A scissor lift table stands on a rectangular frame, 1850 × 900 mm outside, flat on concrete. This part is its front long side and the track of one roller. Lengths run from mid-length, positive toward the roller's end; depths run inward from the outer face.

- Meet an end member at both corners, inside the outline.
- Carry a roller of 64 mm diameter, its axis 40 mm above the concrete. It treads 43.5 to 76.5 mm deep, travels from +423 to +866 and bears up to 4 kN.
- Hold a keep strip, its outer face 8 mm deep, 51 to 71 mm above the concrete, from +403 to +873.
- Locate a service prop by two 12 mm pegs, 70 mm apart and 28 mm deep. They reach 7 mm down, with 1.2 mm chamfers. Five settings start at +500, in 70 mm steps. The prop pushes lengthwise with 8 kN.
- Stow two props, centred at −795 and −655.
- Dry, dusty rooms; 300 a year.

The rail has to be a track, a wall for the keep strip and a rack for the props. One S235 angle, 80 × 80 × 8 mm, does all three. It is sawn, drilled, welded into the frame and powder-coated.

The flat leg lies on the concrete, so the roller's 4 kN goes straight down. Its 8 mm thickness puts the track where a 32 mm radius needs it: 40 − 32. The tread ends 76.5 mm deep, so a 75 mm leg would leave its edge hanging. The upright leg stands 9 mm above the keep strip, which leaves room for a weld.

Six 13 mm holes at 70 mm pitch give the five settings, as neighbouring settings share a hole. Four more stow the props. All of them end 9 mm short of the roller's tread. If one peg took the whole push, it would press on its hole with 8000 / (12 × 5.8) = 115 N/mm², about half the yield.

Mitred ends let both legs meet the end members without coping. But the roller crosses one mitre. Its tread reaches the seam at 925 − 76.5 = +848.5, and at +866 only 15.5 of its 33 mm still bear on this rail; the end member, the same angle, bears the rest. A proud weld would be a step in the track, and the square edge drawn here leaves little weld once that is ground off. So at this corner the flat legs of both members need a 4 mm bevel along the mitre's top edge before welding, and the weld must be ground flush with the track.

CAD program (OpenSCAD, mm):

```openscad
// Front rail.

$fn = 96;
eps = 0.01;

SIDES = [-1, 1];  // a prop's two pegs, along the rail
BASE_L = 1850;
RAIL = 80;
RAIL_T = 8;  // rolled angles are drawn without their radii
PEG_IN = 28;
PEG_PITCH = 70;
PEG_HOLE = 13;
// the row of holes in each track, and where the props are stowed
PROP_ROW_X = 500;
PROP_HEIGHTS = 5;
PROP_X = [-795, -655];

PEGS = [for (s = SIDES) s * PEG_PITCH / 2];
PROP_ROW = [for (k = [0 : PROP_HEIGHTS]) PROP_ROW_X + k * PEG_PITCH];
FRONT_PEG_HOLES = concat(PROP_ROW, [for (stowed = PROP_X, peg = PEGS) stowed + peg]);

// One leg of the angle, along x, with 45 degree ends that shorten it toward +y.
module mitred_leg(length, depth, height) {
    linear_extrude(height)
        polygon([
            [-length / 2, 0],
            [length / 2, 0],
            [length / 2 - depth, depth],
            [-length / 2 + depth, depth]
        ]);
}

// Mitred at both ends, with its heel on the axis and its legs toward +y and +z.
module base_rail(length) {
    union() {
        mitred_leg(length, RAIL, RAIL_T);
        mitred_leg(length, RAIL_T, RAIL);
    }
}

difference() {
    base_rail(BASE_L);
    for (x = FRONT_PEG_HOLES)
        translate([x, PEG_IN, -eps])
            cylinder(d = PEG_HOLE, h = RAIL_T + 2 * eps);
}
```
